- Steadies one side of the tilting bar that carries camera and lamps at the bow of an underwater vehicle. An actuator on the other side turns the bar.
- Datum: the bar's axis; distances run aft and down.
- Bar: stainless tube, 25 mm in diameter. A 6.1 mm hole, unused on this side, runs across it 7 mm outboard of the screws' line. It turns through 80° at up to 20° a second, and must do so without greasing.
- Mount: a flat bracket top, 65 mm below the axis, reaching from 50 to 150 mm aft. Two M8 threads at 75 and 125 mm aft. Along the bar, the bracket leaves 25 mm from the screws' line to its edge.
- Load: about 20 kg at rest, 0.44 kN in a hard lift.
- Sea water with silt, to 2,500 m.
- One a year.

A stainless bar that turns slowly in sea water runs well on acetal, with no grease, no bush and no corrosion pair. So bearing and bracket are one block, milled from 30 mm acetal plate.

The bore is 25.2 mm, which leaves room for a little silt. Pressure is only 440 / (25 x 30) = 0.6 MPa. The bar's cross hole turns inside the bore, so its edges must be rounded and smooth before the bar goes in, or they will scrape the acetal. At 30 mm thick the block stays 10 mm inside the bracket's edge.

The bar lies ahead of its bracket, so the block is shaped like a boot: a round head about the bar, and a foot 25 mm high that reaches back over both screws. The front screw's section works hardest: 0.44 kN x 75 mm = 33 N m over 21 x 25² / 6 = 2,190 mm³ gives 15 MPa, against about 65 MPa for acetal. A 9 mm radius joins head and foot, where a sharp corner could start a crack.

The two 9 mm holes are plain, and the M8 screws take large washers, since acetal creeps under small heads.

CAD program (FreeCAD, mm):

```python
"""Bar block. The origin lies on the bar's axis, midway through the block; x runs aft, y up and z along the bar."""

import math
import FreeCAD as App
import Part
from FreeCAD import Vector

BEAM_H = 60
TOP_Z = 1344
TOP_UNDER = TOP_Z - BEAM_H / 2
BAR_Y = 290
BAR_Z = 1487
BAR_D = 25
BRACKET = (120, 100, 108)
BRACKET_AT = (370, 390)
CLEAR = {3: 3.4, 4: 4.5, 5: 5.5, 6: 6.6, 8: 9, 10: 11, 12: 13.5, 16: 17.5}
Y = Vector(0, 1, 0)
Z = Vector(0, 0, 1)


def outline(corners):
    """A face through corners (u, v), or (u, v, radius) where they are rounded."""
    points, ends = [Vector(c[0], c[1], 0) for c in corners], []
    for k, corner in enumerate(corners):
        here, r = points[k], corner[2] if len(corner) > 2 else 0
        back, on = (points[k - 1] - here).normalize(), (points[(k + 1) % len(points)] - here).normalize()
        half = back.getAngle(on) / 2
        reach = r / math.tan(half)
        ends.append((here + back * reach, here + (back + on).normalize() * (r / math.sin(half) - r), here + on * reach) if r else (here, None, here))
    edges = []
    for k, (start, middle, end) in enumerate(ends):
        if (start - ends[k - 1][2]).Length > 1e-6:
            edges.append(Part.LineSegment(ends[k - 1][2], start).toShape())
        if middle is not None:
            edges.append(Part.Arc(start, middle, end).toShape())
    return Part.Face(Part.Wire(edges))


def prism(corners, start, end):
    return outline(corners).translated(Z * start).extrude(Z * (end - start))


def holes(d, depth, points, way=Z):
    return [Part.makeCylinder(d / 2, depth, Vector(*p), way) for p in points]


y, foot = BRACKET_AT[1] - BAR_Y, TOP_UNDER + BRACKET[2] - BAR_Z
block = prism([(-28, 28, 26), (-28, -30, 26), (y - 50, foot, 10), (y + 45, foot), (y + 45, foot + 25, 4), (y - 45, foot + 25, 9), (28, 28, 26)], -15, 15)
block = block.cut(holes(BAR_D + 0.2, 30, [(0, 0, -15)]))
block = block.cut(holes(CLEAR[8], 30, [(y + v, foot, 0) for v in (-25, 25)], Y))

result = block
Part.show(result)
```
